The head and neck of a wooden sea turtle ornament, which nods as the animal swims. It is seen from arm's length, so eyes, lids, mouth and neck should read clearly. 400 a year.

Datum: the nodding axis; x aft, z up, at mid-width.
- Carried by a brass lever 2 mm thick. Its tang runs forward to x = −10, between z = 1.9 and 9.9
- A metal bracket, 8 mm wide, ends at x = −2.5 with its top at z = 2.4
- The neck enters an arch in the shell: half width 12.8, half height 13.8, centred at z = 6.4, starting at x = −7
- Nods from 6° down to 2° up
- To suit a shell 96 mm long and 68 mm wide
- Under 30 g, as the drive lifts it
- Heated rooms; no visible fixing

Beech is pale and close-grained, so it stands out from a dark shell and holds fine lines. The head is widest near mid-height, so I carve it from both cheeks of a bar with a ball cutter. It is about 55 mm long and 28 mm wide, near 20 g.

Eyes, lids, mouth and crown are all cut with one 1.5 mm ball cutter, at most 0.6 mm deep, so one tool does the face. The neck fold takes a 4 mm cutter.

The fixing is a blind mortise in the neck's end. It is 2.1 mm wide for the 2 mm tang plus glue, and 9.6 mm high because its round ends must pass the tang's corners. Below z = 3.9 the neck is cut back to x = −3.8, which leaves 1.3 mm to the bracket's end at rest. The 2.5 mm radius in that corner leaves 0.9 mm, and with the head 6° down the neck's lower edge comes within 0.8 mm, so it still clears. The neck narrows to about 11 mm half width at the arch, so it nods without touching.

CAD program (CadQuery, mm):

```python
"""Head. The nodding axis lies at x = -33, z = 5.1; x points aft and z up."""

import cadquery as cq
from math import copysign, cos, hypot, pi, radians, sin, sqrt

BAR_T = 2
NECK_TANG_X = -43
NECK_TANG_Z = (7, 15)
HEAD_ROWS = [(-89, 3.5, 17, 23), (-85, 6.5, 11.5, 25), (-80, 10, 5.5, 29), (-73, 13, 1, 31.5), (-65, 14, -1, 31.5), (-57, 13.5, -0.5, 30.5),
             (-50, 12.5, -1, 27.5), (-43, 11.5, -2, 24), (-28, 9.5, 2, 20.5)]  # x, half width, bottom, top
HEAD = dict(rows=[(x, -y, y, z0, (z0 + z1) / 2, z1) for x, y, z0, z1 in HEAD_ROWS], full=(2.2, 2.2, 2.2), ends=((3, 0.15, 0.15), (0, 1, 1)))
GOUGE_D, GROOVE, FINE_GROOVE = 1.5, 0.6, 0.5  # one round gouge cuts all lines but the neck fold
EYE, EYE_SIZE = (-70.5, 8), (4.8, 11)
FACE_LINES = [[(-78, 5), (-76.5, 17), (-73.5, 25), (-69.5, 27), (-65.5, 22), (-63.5, 12)],  # upper lid
              [(-78, 27), (-73, 38), (-68, 39), (-64, 37), (-58.5, 50), (-62.5, 72), (-66, 86)],  # brow and crown
              [(-76.5, -4), (-74.5, -10), (-71, -13), (-66, -9)],  # lower lid
              [(-84.5, -8), (-78, -25), (-71.5, -28), (-64.5, -22), (-58.5, -16)]]  # mouth
SNOUT_LINE = [(-80, 22), (-80.8, 40), (-82, 64), (-82.5, 90)]
NECK_FOLD, FOLD_GOUGE = [(-48.5, 88), (-48.5, 57), (-50.5, 27), (-52.5, 2), (-54, -18), (-53, -55)], (4, 0.7)
NOSTRIL = (-86.5, 37)
NECK_HEEL, NECK_HEEL_BLEND, NECK_END = (-36.8, 9), 2.5, -33.5
NECK_MORTISE = NECK_TANG_Z[1] - NECK_TANG_Z[0] + 1.6  # its round ends pass the tang's corners
GLUE = 0.05


def polar(radius, angle):
    return radius * cos(radians(angle)), radius * sin(radians(angle))


def section(form, x):
    """Middle, waist, half width, height and depth of a carved body at x, on smooth curves through its rows."""
    rows = form["rows"]
    k = max(i for i in range(len(rows) - 1) if rows[i][0] <= x or i == 0)
    before, a, b, after = rows[max(k - 1, 0)], rows[k], rows[k + 1], rows[min(k + 2, len(rows) - 1)]
    step = b[0] - a[0]
    t = (x - a[0]) / step
    y0, y1, z0, waist, z1 = [(1 + 2 * t) * (1 - t) ** 2 * a[i] + t * t * (3 - 2 * t) * b[i] + step * t * (1 - t)
                             * ((1 - t) * (b[i] - before[i]) / (b[0] - before[0]) - t * (after[i] - a[i]) / (after[0] - a[0])) for i in range(1, 6)]
    wide = high = 1
    for inside, (depth, keep_y, keep_z) in zip((x - rows[0][0], rows[-1][0] - x), form["ends"]):
        if depth and inside < depth:
            f = sqrt(max(1 - (1 - inside / depth) ** 2, 0))
            wide, high = wide * (keep_y + (1 - keep_y) * f), high * (keep_z + (1 - keep_z) * f)
    return (y0 + y1) / 2, waist, wide * (y1 - y0) / 2, high * (z1 - waist), high * (waist - z0)


def on_skin(form, x, angle, sizes=None):
    middle, waist, half, height, depth = sizes or section(form, x)
    c, s = polar(1, angle)
    top, sides, below = form["full"]
    y, z = (abs(c) ** (2 / top), height * s ** (2 / sides)) if s >= 0 else (abs(c) ** (2 / below), -depth * (-s) ** (2 / below))
    return cq.Vector(x, middle - half * copysign(y, c), waist + z)


def skin_normal(form, x, angle):
    along, around = on_skin(form, x + 0.2, angle) - on_skin(form, x - 0.2, angle), on_skin(form, x, angle + 2) - on_skin(form, x, angle - 2)
    return along.cross(around).normalized()


def spaced(values, steps, count):
    """count + 1 values at even distances along a run whose steps between the given values are known."""
    run = [0]
    for step in steps:
        run.append(run[-1] + step)
    spots, i = [values[0]], 0
    for k in range(1, count):
        s = run[-1] * k / count
        while run[i + 1] <= s:
            i += 1
        spots.append(values[i] + (values[i + 1] - values[i]) * ((s - run[i]) / steps[i]))
    return [*spots, values[-1]]


def outline(form, x, spans=14):
    sizes, halves = section(form, x), []
    for way in (1, -1):
        fine = [on_skin(form, x, way * k * 1.5, sizes) for k in range(121)]
        fine[-1] = cq.Vector(x, sizes[0] + sizes[2], sizes[1])
        steps = [(b - a).Length for a, b in zip(fine, fine[1:])]
        lead = cq.Vector(0, 0, way * sum(steps) / spans)
        halves.append(cq.Edge.makeSpline(spaced(fine, steps, spans), tangents=[lead, lead * -1], parameters=list(range(spans + 1)), scale=False))
    return cq.Wire.assembleEdges(halves)


def carved(form, count=36):
    """The smooth solid lofted through a body's rows."""
    x0, x1 = form["rows"][0][0], form["rows"][-1][0]
    xs = [x0 + (x1 - x0) * (1 - cos(pi * k / 400)) / 2 for k in range(401)]
    sizes = [section(form, x) for x in xs]
    steps = [hypot(xs[k + 1] - xs[k], 1.5 * max(abs(b - a) for a, b in zip(sizes[k], sizes[k + 1]))) for k in range(400)]
    return cq.Solid.makeLoft([outline(form, x) for x in spaced(xs, steps, count)])


def gouge_path(form, line, depth, d=GOUGE_D, fade=(False, False)):
    """Path of the centre of a round gouge along a line on the skin; at an end that fades it lifts out of the wood."""
    corners = [cq.Vector(*corner) for corner in line]
    steps = [(on_skin(form, *b) - on_skin(form, *a)).Length for a, b in zip(line, line[1:])]
    count = max(round(sum(steps) / (1.3 * d)), 4)
    spots = spaced(corners, steps, count)
    spots = [spots[0], *((a + b * 4 + c) * (1 / 6) for a, b, c in zip(spots, spots[1:], spots[2:])), spots[-1]]
    lifts = [max(out * max(1 - n / 2, 0) ** 2 for out, n in zip(fade, (k, count - k))) for k in range(count + 1)]
    normals = [skin_normal(form, spot.x, spot.y) for spot in spots]
    path = [on_skin(form, spot.x, spot.y) + normal * (d / 2 - depth + lift * (depth + 0.2)) for spot, normal, lift in zip(spots, normals, lifts)]
    return dict(path=path, normals=normals, d=d)


def other_side(line):
    return [(x, 180 - angle) for x, angle in line]


def both_sides(lines):
    return [*lines, *map(other_side, lines)]


def gouge(cut):
    """What a gouge takes away along its path, which may close on itself."""
    path, rings = cut["path"], []
    closed = (path[0] - path[-1]).Length < 0.01
    around = [path[-2] if closed else path[0], *path, path[1] if closed else path[-1]]
    for before, at, after, normal in zip(around, path, around[2:], cut["normals"]):
        ahead = (after - before).normalized()
        plane = cq.Plane(at, normal - ahead * normal.dot(ahead), ahead)
        rings.append(cq.Workplane(plane).circle(cut["d"] / 2).val())
    if not closed:
        return cq.Solid.makeLoft(rings)
    half = len(rings) // 2
    sides = [max(cq.Solid.makeLoft(part).Faces(), key=lambda f: f.Area()) for part in (rings[:half + 1], rings[half:])]
    return cq.Solid.makeSolid(cq.Shell.makeShell(sides))


def head_cuts():
    eye = [(EYE[0] + EYE_SIZE[0] * cos(k * pi / 12), EYE[1] + EYE_SIZE[1] * sin(k * pi / 12)) for k in range(25)]
    return [*(gouge_path(HEAD, line, GROOVE) for line in both_sides([eye])),
            *(gouge_path(HEAD, line, FINE_GROOVE - 0.1, fade=(True, True)) for line in both_sides(FACE_LINES)),
            gouge_path(HEAD, SNOUT_LINE + other_side(SNOUT_LINE)[-2::-1], FINE_GROOVE - 0.2, fade=(True, True)),
            *(gouge_path(HEAD, line, FOLD_GOUGE[1], FOLD_GOUGE[0], fade=(True, True)) for line in both_sides([NECK_FOLD]))]


def nostrils():
    spots = [(on_skin(HEAD, *spot), skin_normal(HEAD, *spot)) for spot in (NOSTRIL, *other_side([NOSTRIL]))]
    return [cq.Plane(at + normal * (GOUGE_D / 2 - FINE_GROOVE), normal=normal) for at, normal in spots]


head = cq.Workplane(obj=carved(HEAD))
head = head.cut(cq.Workplane().newObject([gouge(cut) for cut in head_cuts()]))
for plane in nostrils():
    head = head.cut(cq.Workplane(plane).sphere(GOUGE_D / 2))

# the neck's end, with a heel that clears the bracket
neck_end = (
    cq.Workplane("XZ")
    .polyline([(NECK_HEEL[0], -10), (-20, -10), (-20, 30), (NECK_END, 30), (NECK_END, NECK_HEEL[1]), NECK_HEEL])
    .close()
    .extrude(15, both=True)
    .edges("|Y")
    .edges(cq.selectors.NearestToPointSelector((NECK_HEEL[0], 0, NECK_HEEL[1])))
    .fillet(NECK_HEEL_BLEND)
)

# mortise for the neck lever
mortise = (
    cq.Workplane("YZ", origin=(NECK_TANG_X, 0, 0))
    .center(0, sum(NECK_TANG_Z) / 2)
    .slot2D(NECK_MORTISE, BAR_T + 2 * GLUE, 90)
    .extrude(NECK_END - NECK_TANG_X)
)

result = head.cut(neck_end).cut(mortise)
```
